- Front half of a drone's slide-in battery. A cap closes the rear and carries the latches.
- Datum: aircraft centre line, y aft, z up from the belly.
- Contents: two stacked lithium pouch cells, each 41.6 x 52 x 8.1 mm, from y 6 aft. They may swell by 9% in thickness. In front of them, a 41 x 15.6 mm board at y 3.2.
- The board's contact block, 14 x 5 mm, shows at the front, centred at z 19.
- The body's tunnel is 44.6 mm wide and z 5.1 to 25.0 at y -1. It widens toward the rear by 0.6° a side.
- The cap begins near y 40 and must be joined permanently. Its wall is 1.1 mm and follows the body's outline, its roof inside is at z 25.1 and falls toward the rear by 0.6°, and ribs in it stop the case at y 41.2. Its latches reach forward past the joint at z 12 to 19 and, when pressed, come in to 22.7 mm from the centre line.
- Pushed in and pulled out by hand, often without looking.
- The case must not feed a fire. Walls of 0.85 mm or more fill.
- 500,000 a year; spare batteries come on top.

Cells set the inside and the tunnel sets the outside, so the wall has to be thin: 0.9 mm, injection moulded in a flame-retardant PC-ABS that is rated V-0 to UL 94 at 0.9 mm or less. Many grades reach that only at 1.5 mm. The case is a deep cup, and its 0.55° of draft nearly matches the tunnel's taper. It therefore runs loose at first and fits closely only when home.

At the cells' front end the room is 17.7 mm high. The two cells take 16.2 mm and leave 1.5 mm, the 9% they may swell.

The nose is chamfered 1.5 mm all round, so it finds the tunnel without aiming. A window of 14.4 x 5.4 mm lets the contact block through, and two ribs inside support the board when the battery is pulled out. When it is pushed home, the plug presses the board aft, off the ribs, so it must be glued to them. That glue alone could peel: the board bends between the ribs, which are 38.6 mm apart, and a push of, say, 10 N gives up to 48 N mm at each. On a strip 1 mm wide and 12 mm high that is 24 MPa, too much for epoxy on PC-ABS. The contact block must therefore be glued into its window as well, all round and clear of the contacts. There the epoxy covers 34 mm² and takes the push in shear, at 0.3 MPa.

At the rear a flange follows the body's outline and meets the cap. Two tongues reach 4 mm into the cap, one under its roof and one on its floor, and give the glue an overlap in shear instead of a butt joint. Their draft thins them toward the edge, where 0.87 mm is left. Tongues 0.1 mm thinner would end at 0.77 mm, short of the 0.85 mm that fills. The extra 0.1 mm is on the roof tongue's underside and on the floor tongue's top. At the mouth the inside of the case's roof comes down with the tongue, or the core would catch on it; it slopes at 0.4° and still leaves the cells their 1.5 mm. The roof tongue's top keeps its draft, because the cap's roof falls alike and leaves only 0.04 mm for the glue. The flange is notched at both sides for the latches.

CAD program (CadQuery, mm):

```python
"""Battery case."""

import math
import cadquery as cq

MID_WALL = 1.1
SKIN = 0.9
BOND = 0.03
DRAFT = 1.0
CORNER = 0.6
HULL = [(-70.6, 37.3, 43.3, 11, 11.5, 2), (-70.1, 35.8, 44.2, 16, 16.8, 3), (-68.3, 34.3, 45.7, 20.5, 21.7, 4), (-65.5, 33.4, 47.4, 23.5, 24.6, 4.5),
        (-58, 32.6, 50.2, 25.9, 27.3, 5), (-51, 31, 52.3, 26.4, 28.6, 5), (-47.8, 27.5, 53.1, 26.4, 29, 5), (-46.4, 21, 53.5, 26.2, 29.1, 5),
        (-45, 12, 53.8, 25.9, 29.2, 5), (-42.5, 5, 54.3, 25.7, 29.2, 5), (-37, 1, 55.2, 25.6, 29.2, 5), (-29, 0, 56.3, 25.5, 28.8, 5),
        (-12, 0, 58.2, 25.4, 27, 5), (10, 0, 59.2, 25.8, 27.1, 5), (39, 0, 57.6, 26.3, 27.4, 5), (50, 0.7, 56.4, 25.7, 26.9, 5),
        (58, 4, 55, 24.6, 25.9, 5), (64, 11.5, 53.3, 23.3, 24.6, 5), (67, 21, 51.5, 21.6, 22.8, 4.5), (68, 29, 49.5, 19.5, 20.5, 4)]
TAIL_Y = HULL[-1][0]
SEAM_Z, SEAM_RISE = 43.6, 0.02  # top seam at y = 0, and its slope
BATTERY_Y = 40
PACK_X, PACK_Z, PACK_FRONT, PACK_CHAMFER = 22.4, (4.9, 25.1), -1, 1.5
PACK_DRAFT = 0.55
PACK_FLANGE = BATTERY_Y + 1.2
PACK_LAP = 4
LIP_MORE = 0.1  # thickens the tongues, so that they fill to their drafted edge
LATCH_Z = (12, 19)
PACK_BOARD_Y = 3.2
PACK_MID = sum(PACK_Z) / 2


def tan(angle):
    return math.tan(math.radians(angle))


def block(x0, x1, y0, y1, z0, z1):
    return cq.Workplane("XY", origin=(x0, y0, z0)).box(x1 - x0, y1 - y0, z1 - z0, centered=False)


def outline(x0, x1, z0, z1, y, r=0.0):
    """A closed rectangular wire across y, rounded by r."""
    if not r:
        return cq.Wire.makePolygon([cq.Vector(x, y, z) for x, z in ((x0, z0), (x1, z0), (x1, z1), (x0, z1))], close=True)
    k = r * (1 - math.sqrt(0.5))
    return (
        cq.Workplane("XZ", origin=(0, y, 0))
        .moveTo(x0, z0 + r)
        .threePointArc((x0 + k, z0 + k), (x0 + r, z0))
        .lineTo(x1 - r, z0)
        .threePointArc((x1 - k, z0 + k), (x1, z0 + r))
        .lineTo(x1, z1 - r)
        .threePointArc((x1 - k, z1 - k), (x1 - r, z1))
        .lineTo(x0 + r, z1)
        .threePointArc((x0 + k, z1 - k), (x0, z1 - r))
        .close()
        .val()
    )


def slab(x0, x1, z0, z1, y0, y1, r=0.0, draft=DRAFT):
    """The rounded rectangle, drawn from y0 to y1 and narrowing by the draft."""
    less = abs(y1 - y0) * tan(draft)
    foot = outline(x0, x1, z0, z1, y0, r)
    head = outline(x0 + less, x1 - less, z0 + less, z1 - less, y1, r and max(r - less, 0.1))
    return cq.Workplane(obj=cq.Solid.makeLoft([foot, head], True))


def about(x, z, w, h):
    return x - w / 2, x + w / 2, z - h / 2, z + h / 2


def loop(poles):
    """A smooth closed curve inside its control polygon."""
    points = [(a + b * 4 + c) * (1 / 6) for a, b, c in zip(poles, poles[1:] + poles[:1], poles[2:] + poles[:2])]
    tangents = [(poles[2] - poles[0]) * 0.5] + [None] * (len(poles) - 1)
    knots = [float(i) for i in range(len(poles) + 1)]
    return cq.Wire.assembleEdges([cq.Edge.makeSpline(points, tangents=tangents, periodic=True, parameters=knots, scale=False)])


def eased(rows, count):
    """Rows at even steps, on curves that pass through the given ones and never overshoot them."""
    steps = [math.hypot(b[0] - a[0], max(abs(v - u) for u, v in zip(a[1:4], b[1:4]))) for a, b in zip(rows, rows[1:])]
    rates = [[(v - u) / h for u, v in zip(a, b)] for a, b, h in zip(rows, rows[1:], steps)]
    slopes = [rates[0], *([2 * p * q / (p + q) if p * q > 0 else 0 for p, q in zip(a, b)] for a, b in zip(rates, rates[1:])), rates[-1]]
    out = []
    for i in range(count):
        s, k = i * sum(steps) / (count - 1), 0
        while k < len(steps) - 1 and s > steps[k]:
            s, k = s - steps[k], k + 1
        t, h = s / steps[k], steps[k]
        out.append([(1 + 2 * t) * (1 - t) ** 2 * a + t * (1 - t) ** 2 * h * p + t * t * (3 - 2 * t) * b + t * t * (t - 1) * h * q
                    for a, b, p, q in zip(rows[k], rows[k + 1], slopes[k], slopes[k + 1])])
    return out


def sculpt(net, axis, wall, placed):
    """The room inside a wall, in a smooth solid through sections of control points along axis."""
    axis, rings = cq.Vector(axis), []
    for i, row in enumerate(net):
        middle, poles = sum(row, cq.Vector()) * (1 / len(row)), []
        for j, p in enumerate(row):
            across = (row[(j + 1) % len(row)] - p).normalized() + (p - row[j - 1]).normalized()
            out = across.cross(net[min(i + 1, len(net) - 1)][j] - net[max(i - 1, 0)][j]).normalized()
            out = out * math.copysign(wall, across.cross(axis).dot(p - middle))
            if i in (0, len(net) - 1):
                out = out - axis * (out.dot(axis) + (wall if i == 0 else -wall))
            poles.append(placed(p - out))
        rings.append(loop(poles))
    return cq.Workplane(obj=cq.Solid.makeLoft(rings))


def seam_z(y):
    return SEAM_Z + SEAM_RISE * y


def hull_section(y, z0, z1, low, wide, r):
    seam = seam_z(y)
    rise, crown, lip = seam - z0 - r, z1 - seam, min(2.5, 0.3 * (z1 - seam), 0.2 * (seam - z0 - r))
    flank = [(low + (wide - low) * f, z0 + r + (rise - lip) * t) for t, f in ((0, 0), (0.2, 0.12), (0.45, 0.3), (0.75, 0.72))]
    half = [(0.4 * low, z0), (low - 1.5 * r, z0 + 0.02 * r), (low - 0.75 * r, z0 + 0.06 * r), (low - 0.12 * r, z0 + 0.35 * r), *flank,
            (wide - 0.04 * lip, seam - lip), (wide + 0.03 * lip, seam), (wide - 0.04 * lip, seam + lip), (wide - 0.08 * crown, seam + 0.52 * crown),
            (0.83 * wide, seam + 0.84 * crown), (0.45 * wide, z1 - 0.02 * crown)]
    return [cq.Vector(x, y, z) for x, z in [(0, z0), *half, (0, z1 + 0.01 * crown), *((-x, z) for x, z in reversed(half))]]


def hull(wall):
    def drafted(p):  # both ends lean forward
        return p - cq.Vector(0, max(p.y - 63, 0) * (p.z - 29) / 320 + max(-66 - p.y, 0) * (p.z - 42) / 120, 0)

    return sculpt([hull_section(*row) for row in eased(HULL, 46)], (0, 1, 0), wall * 1.03, drafted)


def pack(wall=0.0):
    """The case's outside with its chamfered nose, or with a wall the room in it."""
    nose = PACK_FRONT + PACK_CHAMFER + 0.42 * wall
    wires = []
    for y, less in ((PACK_FLANGE + wall, 0), (nose, 0), (PACK_FRONT + wall, nose - PACK_FRONT - wall)):
        inset = wall + less + (PACK_FLANGE - y) * tan(PACK_DRAFT)
        drop = LIP_MORE if y > PACK_FLANGE else 0  # at the mouth the room's roof stays below the tongue, so that the core draws
        wires.append(outline(inset - PACK_X, PACK_X - inset, PACK_Z[0] + inset, PACK_Z[1] - inset - drop, y, 2.2 - wall - less / 2))
    return cq.Workplane(obj=cq.Solid.makeLoft(wires, True))


def make_battery_case():
    # The flange stops on the cap's ribs, and two tongues are glued under its roof and on its floor
    roof_lip, floor_lip = [
        slab(-half, half, z0, z1, PACK_FLANGE - 0.3, PACK_FLANGE + PACK_LAP, draft=0.65)
        for half, z0, z1 in ((19, PACK_Z[1] - SKIN + 0.02 - LIP_MORE, PACK_Z[1] - 0.01), (16, 0, 2.35 + LIP_MORE))
    ]
    case = pack().union(block(-30, 30, PACK_FLANGE - SKIN, PACK_FLANGE, -1, 30)).union(floor_lip)

    # Round the case's foot on the flange, and the top of the floor tongue's foot
    front = PACK_FLANGE - SKIN
    case = case.edges(
        cq.selectors.BoxSelector((-PACK_X - 1, front - 0.1, PACK_Z[0] - 1), (PACK_X + 1, front + 0.1, PACK_Z[1] + 1))
        + cq.selectors.BoxSelector((-1, PACK_FLANGE - 0.1, 2), (1, PACK_FLANGE + 0.1, 3))
    ).fillet(CORNER)

    case = case.intersect(hull(MID_WALL + 2 * BOND).intersect(block(-30, 30, PACK_FRONT - 1, TAIL_Y, 0, PACK_Z[1] + 0.01)))

    latch = block(PACK_X + 0.3, 30, BATTERY_Y - 1, BATTERY_Y + 2, LATCH_Z[0] - 0.5, LATCH_Z[1] + 0.5)
    case = case.cut(pack(SKIN)).cut(latch).cut(latch.mirror("YZ"))

    bevel = (
        cq.Workplane("XZ", origin=(0, BATTERY_Y - 1, 0))
        .polyline([(24.7, PACK_Z[1] + 0.1), (26.7, PACK_Z[1] - 1.9), (26.7, PACK_Z[1] + 0.1)])
        .close()
        .extrude(-3)
    )
    case = case.cut(bevel).cut(bevel.mirror("YZ"))
    case = case.union(roof_lip)

    case = case.cut(slab(*about(0, PACK_MID + 4, 14.4, 5.4), PACK_FRONT - 0.5, PACK_FRONT + 1.5, 0.5))  # contact window
    rib = slab(*about(19.3, PACK_MID, 1.1, 12), PACK_FRONT + 0.5, PACK_BOARD_Y)
    return case.union(rib).union(rib.mirror("YZ"))


result = make_battery_case()
```
